All leads of a bench milling machine end at this part, behind its granite base: 19 round connectors with an M12 x 1 thread and a 14 mm hexagon, and four M4 earth screws that need bare metal. The machine's leads plug in from above, the cabinet's from below, where the connectors hang 14 mm down. The stone's rear face has two M6 threads 300 mm apart, 24 mm below the level of the connectors' seat; from the middle between them the stone runs on for 245 mm to its nearer end. A hand may push with 50 N on any plug. Five are needed a year.

Twenty-three places in a row, reachable from above and below, ask for a shelf on the stone. An aluminium angle of 40 x 40 x 5 mm is that shelf as bought. It only has to be sawn to 470 mm, drilled and tapped.

At a pitch of 20 mm the row takes 440 mm, and the 14 mm hexagons, 16.2 mm over their corners, stay 3.8 mm apart. The row lies 24 mm from the stone, so the connectors hang clear of the upright leg. The 5 mm wall gives the M12 x 1 threads five turns.

A push of 50 N acts 19 mm from the leg. Carried by only 20 mm of length, it bends the root with 950/83 = 11 MPa, which is little.

The two 6.6 mm fixing holes fall midway between connectors, so a key passes. The rail is anodised, with the earth threads masked.

The part in FreeCAD (millimetres):

```python
"""Socket rail."""

import FreeCAD as App
import Part
from FreeCAD import Vector

CLEAR = {2: 2.4, 3: 3.4, 4: 4.5, 5: 5.5, 6: 6.6}


class SOCKET_RAIL:
    length = 470
    leg = 40
    t = 5
    line = 24
    pitch = 20
    screw = 150
    screw_z = -24


WAYS = ["ring light", "camera", "video", "probe", "main earth", "z earth", "x earth", "x limit", "y encoder", "y motor", "y earth", "y head", "y limit",
        "x encoder", "x motor", "x head", "air", "spindle", "z limit", "z brake", "z head", "z motor", "z encoder"]  # sockets and earth screws, from the left
UP = Vector(0, 0, 1)
NORTH = Vector(0, 1, 0)


def row(pitch, count):
    return [pitch * (k - (count - 1) / 2) for k in range(count)]


def drill(shape, way, points, d, depth):
    """Holes into the face that looks along way."""
    return shape.cut([Part.makeCylinder(d / 2, depth, point, -way) for point in points])


SOCKETS = {name: Vector(x, SOCKET_RAIL.line, 0) for name, x in zip(WAYS, row(SOCKET_RAIL.pitch, len(WAYS)))}
RAIL_SCREWS = [Vector(x, SOCKET_RAIL.t, SOCKET_RAIL.screw_z) for x in row(2 * SOCKET_RAIL.screw, 2)]

size = SOCKET_RAIL
rail = Part.makeBox(size.length, size.leg, size.t, Vector(-size.length / 2, 0, -size.t))
rail = rail.fuse(Part.makeBox(size.length, size.t, size.leg, Vector(-size.length / 2, 0, -size.leg))).removeSplitter()
for name, at in SOCKETS.items():
    rail = drill(rail, UP, [at], 4 if "earth" in name else 12, size.t)  # M4 or M12 x 1
rail = drill(rail, NORTH, RAIL_SCREWS, CLEAR[6], size.t)

result = rail
Part.show(result)
```
